After the coils have been lowered onto a three-legged transformer core, this piece closes the magnetic circuit across the top; 400 are needed a year. The legs are 110 mm wide and 152 mm deep at 270 mm pitch, the outer two end in 45° mitres and the middle one in a right-angled point, and their strips are staggered in five steps of 3 mm; the windings impress 120 / 19 = 6.32 V a turn at 60 Hz, and the flux density should stay below 1.5 T. Insulated steel channels squeeze the yoke from front and rear, drawn together by M12 studs 345 mm either side of the middle, and a guard lies 128 mm above the yoke's lower edge.

Flux must cross from leg to leg with little loss, and the yoke must go in after the coils. So it is a stack of 0.3 mm grain-oriented strips, sheared, mitred and laced into the legs. Thin sheets limit eddy currents.

- **110 × 152 mm, as in the legs.** The net section is about 160 cm², so the flux density is 6.32 / (4.44 × 60 × 0.0160) = 1.48 T.
- **45° ends and a V-notch.** The grain runs along the yoke. Mitres let the flux turn into the legs with little travel across the grain.
- **Stepped joints.** Strips shift by up to 6 mm either way in 3 mm steps, so at each gap the flux can pass into overlapping neighbours. The 20 packets drawn stand for many thinner ones.
- **No bolt holes.** The longest reach is 331 mm from the middle, 8 mm short of the studs. Holes would take section from the flux path.

The part in FreeCAD (millimetres):

```python
"""Yoke, drawn upside down: z = 0 is its upper edge in the core, and z = LEG the lower edge, where the notch opens."""

import FreeCAD as App
import Part
from FreeCAD import Vector

LEG = 110
STACK = 152
LEG_PITCH = 270
LAP_STEP, LAP_STEPS, LAP_BOOKS = 3, 5, 4
YOKE_LENGTH = 2 * LEG_PITCH + LEG
PACKET = STACK / (LAP_STEPS * LAP_BOOKS)


def core_stack(outline):
    """Strips of 0.3 mm stacked along x; outline gives a strip's corners for each step of the lapped joints."""
    shifts = [LAP_STEP * (k - LAP_STEPS // 2) for k in range(LAP_STEPS)] * LAP_BOOKS
    packets = []
    for k, shift in enumerate(shifts):
        x = k * PACKET - STACK / 2
        points = [Vector(x, y, z) for y, z in outline(shift)]
        face = Part.Face(Part.makePolygon(points + points[:1]))
        packets.append(face.extrude(Vector(PACKET, 0, 0)))
    return packets[0].multiFuse(packets[1:]).removeSplitter()


def outline(shift):
    near, far, notch = shift - YOKE_LENGTH / 2, shift + YOKE_LENGTH / 2, LEG / 2 - shift
    return [(near, 0), (far, 0), (far - LEG, LEG), (notch, LEG), (0, LEG - notch), (-notch, LEG), (near + LEG, LEG)]


result = core_stack(outline)
Part.show(result)
```
